A glass pane in a cabinet door must not rattle, nor may its edges touch the wood, and this piece sees to that along the pane's top or bottom edge. The rebate in the door's back is 10 mm wide, 5 mm deep and 274 mm long. The pane, 3 mm thick and weighing 18 N, lies on the rebate's floor with its edge 2 mm from the outer wall, though a pane off size may bring that to 1 or 3 mm. Flat clips close the rebate flush with the wood and press on whatever lies over the glass. At both corners the piece meets an upright one of the same section at 45 degrees. Two per door make 6,000 a year, for steamy rooms.

Above the glass there is 2 mm of depth left. I fill it with a soft leg 2.5 mm thick, so the clips squeeze it by 0.5 mm, a fifth of its thickness, and take out the rattle. The leg spans the rebate's full 10 mm and covers 8 mm of the pane's margin.

A second leg, 1 mm thick, reaches down beside the glass. It leans inward until its tip is 2 mm from the wall, where it meets the edge of a pane of the right size and helps to centre it. An oversize pane leaves 1 mm, and the leg folds back into just that room, so the pane's edge never meets wood.

One constant section means it can be extruded, in TPE, which is soft and takes no harm from steam. Lengths are cut to 274 mm along the outer edge, with a mitre at each end to close the corners.

The part in FreeCAD (millimetres):

```python
"""Rail strip, drawn upside down: the side under the clips is on z = 0, and the thin leg points up, toward the rebate's floor. The rebate's outer wall is on y = 0."""

import FreeCAD as App
import Part
from FreeCAD import Vector

INSIDE_W = 332
SIDE_GAP = 3
DOOR_W = INSIDE_W - 2 * SIDE_GAP
FRAME_W, REBATE_W, GLASS_T = 36, 10, 3
STRIP_T = 2.5
STRIP_LEG = 1
PANE_ROOM = 2  # to the wood at each edge: a toughened pane may come 2 over or under its size
STRIP_H = GLASS_T + STRIP_T
STRIP_SECTION = [(0, 0), (REBATE_W, 0), (REBATE_W, STRIP_T), (STRIP_LEG, STRIP_T), (PANE_ROOM, STRIP_H),
                 (PANE_ROOM - STRIP_LEG, STRIP_H), (0, STRIP_T)]
REBATE_Y = FRAME_W - REBATE_W


def prism(points, direction):
    return Part.Face(Part.makePolygon(points + points[:1])).extrude(direction)


def mitre(strip, length):
    plan = [(-length / 2, 0), (length / 2, 0), (length / 2 - REBATE_W, REBATE_W), (-length / 2 + REBATE_W, REBATE_W)]
    return strip.common(prism([Vector(x, y, 0) for x, y in plan], Vector(0, 0, STRIP_H)))


length = DOOR_W - 2 * REBATE_Y

strip = prism([Vector(-length / 2, y, z) for y, z in STRIP_SECTION], Vector(length, 0, 0))

result = mitre(strip, length)
Part.show(result)
```
